A toy quadcopter's battery slides into its belly from the tail, and this is the lower half of its case, closed at mid-height by a matching upper half. The bay is 28.5 mm wide, 11.2 mm high and 81 mm deep. Its 1 mm floor has a window 18 mm wide whose rear edge lies 73.8 mm from the case's front and 7.2 mm from the tail; the case must catch there and be freed by a finger from below. The battery comes out to be charged after each flight of about eight minutes. A stop in the upper half ends the latch's lift at 1.5 mm. Inside go a pouch cell, 25 x 42 x 7.5 mm on 0.8 mm tape, starting 7 mm from the front with a protection board 4 mm long and only 20 mm wide, and a plug, 7 x 4 mm with a 9 x 6 x 1 mm collar, that points out of the front at mid-height. Children must not reach the cell; 200,000 a year.

Catching, releasing and boxing in the cell can all be moulded into one ABS piece with 0.9 mm walls, which glues well to its other half.

The latch is a tongue of the floor, 16 mm wide and 1.5 mm thick, freed by 1 mm slots over 21.5 mm. Its barb stands 1.1 mm down with a slope at the front, so it rides over the bay's floor by itself and drops into the window with 0.3 mm to spare. A lift of 1.1 mm frees it, but a finger pushes on to the stop, at 1.5 mm. With only 13 mm from root to barb, that would strain the root by 3 x 1.5 x 1.5 / (2 x 13²) = 2.0%. ABS bears about 1.8% once but only some 1.1% flight after flight, so so short a latch could crack and let the battery go. The slots therefore start just behind the bulkhead, which makes the length 20 mm and the strain at the stop 3 x 1.5 x 1.5 / (2 x 20²) = 0.84%.

The slots would open a way to the cell, so a bulkhead behind the pouch shuts its chamber off. Two ribs hold the pouch's front, and another traps the plug's collar against the front wall. Half of a beaded grip, 14 mm wide, stands 6 mm out at the tail to draw the battery out.

CAD program (build123d, mm):

```python
"""Battery tray."""

import math
from functools import cache
from build123d import *

DRAFT = 1.0
CORE_DRAFT = 0.7
RIB = 0.9
TAIL_Y = 73
CASE_W, CASE_H, CASE_Y0, CASE_WALL, CASE_R = 28, 11, -8, 0.9, 1.5
GRIP_W, GRIP_L, GRIP_BEAD = 14, 6, 0.8
CELL_W = 25
CELL_L = 42
CELL_BOARD = 4
CELL_Y = -1
CELL_PLAY = 0.4
LATCH_W, LATCH_T, LATCH_ROOT, LATCH_TIP, LATCH_SLOT, BARB_Y, BARB_L, BARB_H = 16, 1.5, 45, 66.5, 1, 65.5, 3, 1.1
PLUG_W = 7
PLUG_H = 4
PLUG_COLLAR = 1


def lean(height, draft=DRAFT):
    return abs(height) * math.tan(math.radians(draft))


def rectangle(x0, x1, y0, y1, *radius):
    return [(x0, y0, *radius), (x1, y0, *radius), (x1, y1, *radius), (x0, y1, *radius)]


def sides(corners, k):
    """The directions of the two sides that meet at corner k, and the angle between them."""
    last, point, following = (Vector(*corners[i % len(corners)][:2]) for i in (k - 1, k, k + 1))
    before, after = (point - last).normalized(), (following - point).normalized()
    return before, after, math.atan2(before.cross(after).Z, before.dot(after))


def mitre(corners, k, inset):
    """Where corner k lies when every side is moved in by inset."""
    before, after, turn = sides(corners, k)
    point = Vector(*corners[k][:2]) + Vector(0, 0, 1).cross(before + after).normalized() * (inset / math.cos(turn / 2))
    return point.X, point.Y


def plan(corners, z, inset=0):
    """A level sketch through anticlockwise corners, every side moved in by inset."""
    ends, edges = [], []
    for k, (_, _, *rounded) in enumerate(corners):
        before, after, turn = sides(corners, k)
        corner = Vector(*mitre(corners, k, inset), z)
        radius = max(rounded[0] - math.copysign(1, turn) * inset, 0.2) if rounded else 0
        reach, bulge = radius * math.tan(abs(turn) / 2), radius / math.cos(turn / 2) - radius
        ends.append((corner - before * reach, corner + (after - before).normalized() * bulge, corner + after * reach))
    for (start, middle, end), (following, _, _) in zip(ends, ends[1:] + ends[:1]):
        if (end - start).length > 1e-6:
            edges.append(Edge.make_three_point_arc(start, middle, end))
        if (following - end).length > 1e-6:
            edges.append(Edge.make_line(end, following))
    return Face(Wire(edges))


def stack(corners, *levels):
    """A solid through one outline at several levels (z, inset)."""
    with BuildPart() as solid:
        loft([plan(corners, z, inset) for z, inset in levels], ruled=True)
    return solid.part


def block(corners, root, tip, inset=0, draft=DRAFT):
    """An outline drawn from the height root to the height tip, narrowing by its draft."""
    return stack(corners, (root, inset), (tip, inset + lean(tip - root, draft)))


def rib(x0, x1, y0, y1, tip, root, draft=CORE_DRAFT):
    """A rib or slot of this size at the height tip, and thicker toward the height root."""
    return block(rectangle(x0, x1, y0, y1), tip, root, draft=-draft)


def left_and_right(shape):
    return [shape, shape.mirror(Plane.YZ)]


def case_body(inset):
    top, bevel, side = CASE_H / 2 - inset, 0.6 - inset / 3, inset + lean(CASE_H / 2)
    return stack(rectangle(-CASE_W / 2, CASE_W / 2, CASE_Y0, TAIL_Y, CASE_R), (0, inset), (top - bevel, side), (top, side + bevel))


def plug_notch():
    return rib(-PLUG_W / 2, PLUG_W / 2, CASE_Y0 - 1, CASE_Y0 + 1.5, PLUG_H / 2, -1)


def case_half():
    """Half of the battery's case, its open side on z = 0."""
    floor, side = CASE_H / 2 - CASE_WALL / 2, CASE_W / 2 - 0.7 * CASE_WALL
    front, back = CELL_Y + CELL_BOARD - CELL_PLAY, CELL_Y + CELL_L + CELL_PLAY
    with BuildPart() as half:
        add(case_body(0))
        add([case_body(CASE_WALL), plug_notch()], mode=Mode.SUBTRACT)
        # the rib behind the plug's collar
        add(rib(-PLUG_W / 2 - 2, PLUG_W / 2 + 2, CASE_Y0 + CASE_WALL + PLUG_COLLAR + 0.15, CASE_Y0 + 2 * CASE_WALL + PLUG_COLLAR + 0.15, PLUG_H / 2, floor))
        # two ribs before the pouch's shoulders, and the bulkhead that shuts its chamber off from the latch's slots
        add(left_and_right(rib(CELL_W / 2 - 2, side, front - RIB, front, 0, floor)))
        add(rib(-side, side, back, back + RIB, 0, floor))
        # half of the beaded grip by which it is drawn out
        add(block(rectangle(-GRIP_W / 2, GRIP_W / 2, TAIL_Y - CASE_WALL / 2, TAIL_Y + GRIP_L, 1), 0, CASE_WALL))
        add(block(rectangle(1 - GRIP_W / 2, GRIP_W / 2 - 1, TAIL_Y + GRIP_L - 1.3, TAIL_Y + GRIP_L - 0.1, 0.4), CASE_WALL, CASE_WALL + GRIP_BEAD, draft=5))
    return half.part


@cache
def make_battery_tray():
    """Its floor carries the latch, a tongue with a barb that thickens from the bulkhead on. The case's front lies at y = -8, its tail at y = 73, and the tray's open side faces up on z = 0."""
    z, start = -CASE_H / 2, CELL_Y + CELL_L + CELL_PLAY + RIB
    with BuildPart() as tray:
        add(case_half())
        mirror(about=Plane.XY, mode=Mode.REPLACE)
        with BuildSketch(Plane.XY.offset(z)):
            with Locations((0, LATCH_ROOT)):
                Rectangle(LATCH_W + 2 * LATCH_SLOT, LATCH_TIP - LATCH_ROOT + LATCH_SLOT, align=(Align.CENTER, Align.MIN))
                Rectangle(LATCH_W, LATCH_TIP - LATCH_ROOT, align=(Align.CENTER, Align.MIN), mode=Mode.SUBTRACT)
        extrude(amount=CASE_WALL, mode=Mode.SUBTRACT)
        with BuildSketch(Plane.YZ):
            Polygon((start, z), (BARB_Y - BARB_L, z), (BARB_Y - 1, z - BARB_H), (BARB_Y, z - BARB_H), (BARB_Y, z), (LATCH_TIP, z), (LATCH_TIP, z + LATCH_T), (start, z + LATCH_T), align=None)
        extrude(amount=LATCH_W / 2, both=True)
    return tray.part


result = make_battery_tray()
```
